This panel covers the right rear quarter of a serving robot, from 20 mm above the floor up to a waistband that begins near 830 mm. With the drive axle's middle as datum, it meets the front cover 152 mm ahead at 200 mm height and 88 ahead at 500, and its left-hand neighbour on the centre line. The body is widest, 261 mm from the centre, about 12 mm ahead of the axle near the hem. Service needs a way in from behind for a battery drawer 193 mm wide and for switchgear up to 391 mm high; a separate door covers it, on rubber well nuts for 8 mm holes at 127 mm from the centre, 90 and 420 mm up. Above about 745 mm a hatch takes over at the back. Feet and mops hit it; 300 a year.

The panel has to reach round the widest line to meet the front cover, more than 100 mm past it near the hem. A full rear in one piece would grip its tool there. A quarter can be pulled off sideways, so I form it alone from ABS, 3 mm thick, on a single-sided tool that suits 300 a year.

The router then cuts the edges and this panel's half of the doorway: 106 mm wide, which leaves 9.5 mm beside the drawer, and up to 470 mm, so that a hand gets over the switchgear. The corner has a 10 mm radius, because a sharp one would start cracks. Two 8 mm holes, square to the skin, take the well nuts.

Between doorway and hatch the panel reaches the centre line for only about 275 mm. That short seam needs a backing when it is bonded.

The model, in build123d:

```python
"""Skirt right. The origin is on the floor, 63.5 mm under the drive axle's middle; x points to the robot's left, y to its back and z up."""

import math
from functools import cache
from build123d import *

TRUNK = [
    (20, 251, -311, -12, 264, 2.4, 2.5, 0, 0), (32, 258, -318, -12, 271, 2.4, 2.5, 0, 0), (55, 261, -320, -12, 274, 2.4, 2.5, 0, 0),
    (120, 261, -310, -10, 273, 2.4, 2.5, 0, 0), (200, 257, -288, -7, 268, 2.4, 2.5, 0, 0), (400, 234, -214, 15, 247, 2.35, 2.5, 0, 0),
    (600, 189, -134, 45, 224, 2.35, 2.5, 0, 0), (720, 152, -89, 61, 207, 2.4, 2.5, 0, 0), (800, 125, -56, 69, 186, 2.45, 2.5, 0, 0.01),
    (860, 106, -26, 73, 165, 2.5, 2.5, 0, 0.035), (900, 97, 0, 77, 152, 2.5, 2.5, 0, 0.035), (950, 93, 13, 82, 148, 2.5, 2.5, 0.01, 0.035),
    (1000, 102, 18, 92, 157, 2.5, 2.4, 0.03, 0.035), (1028, 112, 15, 99, 169, 2.4, 2.4, 0.04, 0.035), (1065, 120, 14, 111, 188, 2.4, 2.4, 0.05, 0.035),
    (1118, 130, 9, 125, 210, 2.3, 2.4, 0.06, 0.035), (1160, 134, 11, 125, 220, 2.3, 2.4, 0.06, 0.035), (1185, 135, 23, 125, 221, 2.3, 2.3, 0.04, 0.035),
    (1208, 132, 43, 125, 218, 2.2, 2.2, 0.01, 0.04), (1225, 112, 62, 129, 214, 2.1, 2.1, 0, 0.05), (1245, 81, 86, 142, 207, 2, 2, 0, 0.06),
    (1262, 54, 106, 154, 200, 2, 2, 0, 0.06), (1276, 39, 119, 160, 196, 2, 2, 0, 0.06), (1284, 36, 122, 160, 195, 2, 2, 0, 0.06)]
HEAD = [
    (1270, 41, 118, 160, 198, 2, 2, 0, 0.03), (1290, 39, 118, 160, 196, 2, 2, 0, 0.03), (1306, 40, 113, 160, 197, 2, 2, 0, 0.03),
    (1322, 48, 92, 160, 205, 2, 2, 0, 0.03), (1345, 62, 80, 160, 225, 2, 2.1, 0, 0.03), (1375, 76, 73, 160, 247, 2.1, 2.1, 0, 0.03),
    (1410, 86, 69, 160, 261, 2.2, 2.1, 0, 0.03), (1445, 89, 68, 160, 266, 2.2, 2.1, 0, 0.03), (1480, 89, 68, 160, 266, 2.2, 2.1, 0, 0.03)]
HEM_Z = 20
SKIRT_TOP = 958
BROW_Z = 1445
CROWN_Z = 1550
HEAD_Y = 160
SKIRT_WALL = 3
BOND = 0.1
APRON_EDGE = [(0, -158), (200, -152), (350, -128), (500, -88), (650, -36), (750, 11), (810, 52), (845, 70), (885, 79), (960, 79)]  # height, y
BAND_TIP_Z = 836
BAND_EDGE = [(85, 853), (103, 872), (122, 889), (149, 905), (175, 915)]  # y, height
HATCH_EDGE = [(225, 736), (203, 744), (190, 753), (172, 770), (154, 797), (140, 830), (135, 860), (139, 882), (149, 898), (160, 910)]
DOORWAY_HALF, DOORWAY_TOP, DOORWAY_R = 106, 470, 10  # the way to breaker, fuses and batteries
DOOR_SCREW_X = 127
DOOR_SCREW_ZS = (90, 420)
WELL_NUT_D = 8


def through(rows, s):
    """The row at s, on curves that pass through the given rows and never overshoot them."""
    k = min(max(sum(r[0] <= s for r in rows) - 1, 0), len(rows) - 2)
    rate = lambda i: [(v - u) / (rows[i + 1][0] - rows[i][0]) for u, v in zip(rows[i], rows[i + 1])]
    slope = lambda i: [2 * p * q / (p + q) if p * q > 0 else 0 for p, q in zip(rate(max(i - 1, 0)), rate(min(i, len(rows) - 2)))]
    h = rows[k + 1][0] - rows[k][0]
    t = (s - rows[k][0]) / h
    return [(1 + 2 * t) * (1 - t) ** 2 * a + t * (1 - t) ** 2 * h * p + t * t * (3 - 2 * t) * b + t * t * (t - 1) * h * q for a, b, p, q in zip(rows[k], rows[k + 1], slope(k), slope(k + 1))]


@cache
def level(z, head):
    return through(HEAD if head else TRUNK, z)


def on_skin(z, turn, side, head):
    _, half, front, mid, back, n_front, n_back, crease, draft = level(z, head)
    c, s = math.cos(math.radians(turn)), math.sin(math.radians(turn))
    side = side or (1 if s > 0 else -1)
    n, depth = (n_back, back - mid) if side > 0 else (n_front, mid - front)
    r = (abs(c) ** n + abs(s) ** n) ** (-1 / n)
    if side < 0:
        r *= 1 + crease * math.exp(-((math.degrees(math.atan2(-s, abs(c))) - 54) / 12) ** 2)
    return r * c * (half - draft * depth * r * s * side), mid + depth * r * s


def skin_normal(z, turn, side=0, head=False):
    (x0, y0), (x1, y1), (x2, y2), (x3, y3) = (on_skin(z + dz, turn + dt, side, head) for dz, dt in ((0, -0.5), (0, 0.5), (-4, 0), (4, 0)))
    return Vector(x1 - x0, y1 - y0, 0).cross(Vector(x3 - x2, y3 - y2, 8)).normalized()


def skin(z, turn, depth=0, side=0, head=False):
    """The point at height z that lies depth under the skin; turn runs round the body from its left (0) over its back (90)."""
    if head and z > BROW_Z:
        rise = (z - BROW_Z) / (CROWN_Z - BROW_Z)
        centre = Vector(0, HEAD_Y - 4 * side * rise ** 2, BROW_Z)
        return centre + (skin(BROW_Z, turn, depth, side, True) - centre) * math.sqrt(1 - rise ** 2) + Vector(0, 0, (CROWN_Z - depth - BROW_Z) * rise)
    n = skin_normal(z, turn, side, head)
    return Vector(*on_skin(z, turn, side, head), z) - Vector(n.X, n.Y, 0) * (depth / (n.X ** 2 + n.Y ** 2))


def skin_plane(z, turn, depth=0, head=False):
    """A plane on the skin, its z pointing out and its x level."""
    n = skin_normal(z, turn, 0, head)
    return Plane(skin(z, turn, 0, 0, head) - n * depth, x_dir=Vector(0, 0, 1).cross(n), z_dir=n)


def turn_across(z, x, depth=0, side=1, head=False):
    """The turn in front (-1) or behind (1) at which the skin reaches x."""
    low, high = 0, 180 * side
    for _ in range(22):
        turn = (low + high) / 2
        low, high = (turn, high) if skin(z, turn, depth, side, head).X > x else (low, turn)
    return turn


def steps(first, last, count):
    return [first + (last - first) * i / count for i in range(count + 1)]


def curve(points, closed=False):
    return Edge.make_spline(points, periodic=closed, parameters=list(range(len(points) + closed)))


def closed_wire(*runs):
    """Smooth runs of points (a single point is a corner), joined by straight lines."""
    ends = [Edge.make_line(a[-1], b[0]) for a, b in zip(runs, runs[1:] + runs[:1])]
    return Wire([e for run, line in zip(runs, ends) for e in ([curve(run)] if len(run) > 1 else []) + [line]])


def shell(turns, outer, inner, levels, side=0, head=False):
    """A wall between two depths under the skin."""
    return Solid.make_loft([closed_wire([skin(z, t, outer, side, head) for t in turns], [skin(z, t, inner, side, head) for t in turns[::-1]]) for z in levels])


def side_cut(*runs, reach=400):
    """A prism across the robot, from an outline (y, height) seen from the side."""
    return Solid.extrude(Face(closed_wire(*([Vector(-reach, y, z) for y, z in run] for run in runs))), Vector(2 * reach, 0, 0))


def beside(points, by):
    """A run of points in a plane, moved to its left."""
    ways = [(Vector(*points[min(i + 1, len(points) - 1)]) - Vector(*points[max(i - 1, 0)])).normalized() for i in range(len(points))]
    return [(p[0] - w.Y * by, p[1] + w.X * by) for p, w in zip(points, ways)]


def smooth(points, count=24):
    """More points, at even steps, on the curve through these."""
    line = Edge.make_spline([Vector(*p) for p in points])
    return [((p := line.position_at(t)).X, p.Y) for t in steps(0, 1, count)]


SKIRT_LEVELS = (HEM_Z, 23, 26, 29, 32, 36, 41, 47, 54, 62, 72, 84, 98, 113, *steps(130, 760, 18), 785, 805, 823, 838, *steps(850, 950, 10), SKIRT_TOP)
apron_y = lambda z: through(APRON_EDGE, z)[1]


def band_edge(by):
    return beside(smooth([(apron_y(BAND_TIP_Z) - 6, BAND_TIP_Z - 7), *BAND_EDGE]), by)


def rear_seam():
    return beside([(apron_y(z), z) for z in steps(0, 930, 93)], -1.5 * BOND)


def upright_window(half, top, radius):
    """Seen from behind: from the floor up, with round upper corners."""
    with BuildSketch(Plane.XZ) as outline:
        with Locations((0, top)):
            RectangleRounded(2 * half, 2 * top, radius, align=(Align.CENTER, Align.MAX))
    return outline.sketch


def door_seat(x, z, depth=0):
    return skin_plane(z, turn_across(z, x), depth)


DOOR_SCREWS = [door_seat(s * DOOR_SCREW_X, z) for s in (1, -1) for z in DOOR_SCREW_ZS]
hand = -1

with BuildPart() as part:
    add(shell(steps(-40, 92, 20), 0, SKIRT_WALL, SKIRT_LEVELS))
    split(bisect_by=Plane.YZ.offset(0.8 * BOND))
    add(side_cut(rear_seam(), [(-400, 930)], [(-400, 0)]), mode=Mode.SUBTRACT)
    add(side_cut(band_edge(0), [(175, 1000)], [(-100, 1000)], [(-100, 829)]), mode=Mode.SUBTRACT)
    add(side_cut(smooth(HATCH_EDGE), [(300, 910)], [(300, 736)]), mode=Mode.SUBTRACT)
    extrude(upright_window(DOORWAY_HALF, DOORWAY_TOP, DOORWAY_R), amount=-300, mode=Mode.SUBTRACT)
    with Locations(*DOOR_SCREWS[:2]):
        Cylinder(WELL_NUT_D / 2, 20, mode=Mode.SUBTRACT)
    if hand < 0:
        mirror(about=Plane.YZ, mode=Mode.REPLACE)

result = part.part
```
